One end of a mobile robot's tower is closed by a panel that people use: it holds the emergency stop, the main isolator and a filter fan.

What it must fit:
- An opening 216 mm wide and 395 mm high, between two side skins, a plate below and a roof above. Its lower edge is 755 mm above the floor.
- M4 screws come up through the plate and down through the roof, 40 mm either side of the middle and 14 mm behind the panel's face.
- Stop button: 22.5 mm hole, collar 68 mm across.
- Isolator: 22.5 mm hole, 58 mm square plate, four M4 screws on a 48 mm square.
- Fan: 125 mm square cut-out, 152 mm square frame, four M3 screws on a 138 mm square.

The stop must be the easiest to hit. Hands push and turn on the panel, and it is wiped daily. We need 100 a year.

The screws arrive from above and below, so the panel needs threads facing both ways. I bend a 22 mm flange along the middle of the top and bottom edges and press two self-clinching M4 nuts into each, from 5.4 mm holes. No screw then shows on the face.

It is 2 mm 5052-H32, cut by laser with all its openings, bent and powder-coated. The flanges are 140 mm long and end at small relief notches, so the bends don't tear the sheet beside them. The face is 215.5 mm wide, which leaves 0.25 mm at each skin.

The three units share the centreline. The stop is at the top, 328 mm above the lower edge and 1,083 mm above the floor. The fan is at 181 mm and the isolator at 60 mm. That leaves 37 mm between the stop's collar and the fan, and 16 mm between fan and isolator. Four screw holes round the isolator keep it from turning with its handle.

CAD program (CadQuery, mm):

```python
"""Control panel."""

import cadquery as cq

CLEARANCE = {3: 3.4, 4: 4.5, 5: 5.5, 6: 6.6, 8: 9, 10: 11}
CLINCH_HOLE = 5.4
PANEL_HOLE = 22.5
TOWER = 110
SHEET = 2
BEND = 2
FLANGE = 22
ROOF_THICK = 20
SHELF_TOP = 755
ROOF_TOP = 1170
ROOF_Z = ROOF_TOP - ROOF_THICK
JOINT_GAP = 0.5
STOP_Z = 1083
FILTER_Z = 936
ISOLATOR_Z = 815
FILTER_CUT = 125
FILTER_SCREWS = 69
ISOLATOR_SCREWS = 24
END_FLANGE = 70
END_SCREWS = (-40, 40)
SCREW_IN = 14  # from the panel's face to the screws in its flanges


def flanged_panel(half, height, flange, screws):
    """A panel whose face is y = 0, with a flange toward +y along the middle of its top and bottom edges."""
    relief = SHEET + BEND + 1.5
    panel = (
        cq.Workplane("YZ", origin=(-flange, 0, 0))
        .polyline([
            (0, 0), (FLANGE, 0), (FLANGE, SHEET), (SHEET, SHEET),
            (SHEET, height - SHEET), (FLANGE, height - SHEET), (FLANGE, height), (0, height),
        ])
        .close()
        .extrude(2 * flange)
        .edges("|X")
        .filter(lambda e: abs(e.Center().y - SHEET) < 0.01)
        .fillet(BEND)
        .edges("|X")
        .filter(lambda e: abs(e.Center().y) < 0.01)
        .fillet(BEND + SHEET)
    )
    if half > flange:
        notch = [(flange + SHEET, relief), (flange + SHEET, 0), (half, 0)]
        right = notch + [(x, height - z) for x, z in notch[::-1]]
        face = (
            cq.Workplane("XZ")
            .polyline(right + [(-x, z) for x, z in right[::-1]])
            .close()
            .extrude(-SHEET)
            .edges("|Y")
            .filter(lambda e: 1 < e.Center().z < height - 1)
            .fillet(0.9)
        )
        panel = panel.union(face)
    return (
        panel.copyWorkplane(cq.Workplane("XY", origin=(0, 0, height)))
        .pushPoints([(x, SCREW_IN) for x in screws])
        .hole(CLINCH_HOLE)
    )


def on_panel(x, z):
    return cq.Workplane("XZ", origin=(x, 0, z))


def end_panel():
    """With the holes for the stop button and the fan."""
    cutout = cq.Sketch().rect(FILTER_CUT, FILTER_CUT).vertices().fillet(2).reset()
    return (
        flanged_panel(TOWER - SHEET - JOINT_GAP / 2, ROOF_Z - SHELF_TOP, END_FLANGE, END_SCREWS)
        .copyWorkplane(on_panel(0, FILTER_Z - SHELF_TOP))
        .placeSketch(cutout)
        .cutBlind(-SHEET)
        .copyWorkplane(on_panel(0, FILTER_Z - SHELF_TOP))
        .rarray(2 * FILTER_SCREWS, 2 * FILTER_SCREWS, 2, 2)
        .hole(CLEARANCE[3], SHEET)
        .copyWorkplane(on_panel(0, STOP_Z - SHELF_TOP))
        .pushPoints([(0, 0)])
        .hole(PANEL_HOLE, SHEET)
    )


def make_control_panel():
    isolator = on_panel(0, ISOLATOR_Z - SHELF_TOP)
    return (
        end_panel()
        .copyWorkplane(isolator)
        .pushPoints([(0, 0)])
        .hole(PANEL_HOLE, SHEET)
        .copyWorkplane(isolator)
        .rarray(2 * ISOLATOR_SCREWS, 2 * ISOLATOR_SCREWS, 2, 2)
        .hole(CLEARANCE[4], SHEET)
    )


result = make_control_panel()
```
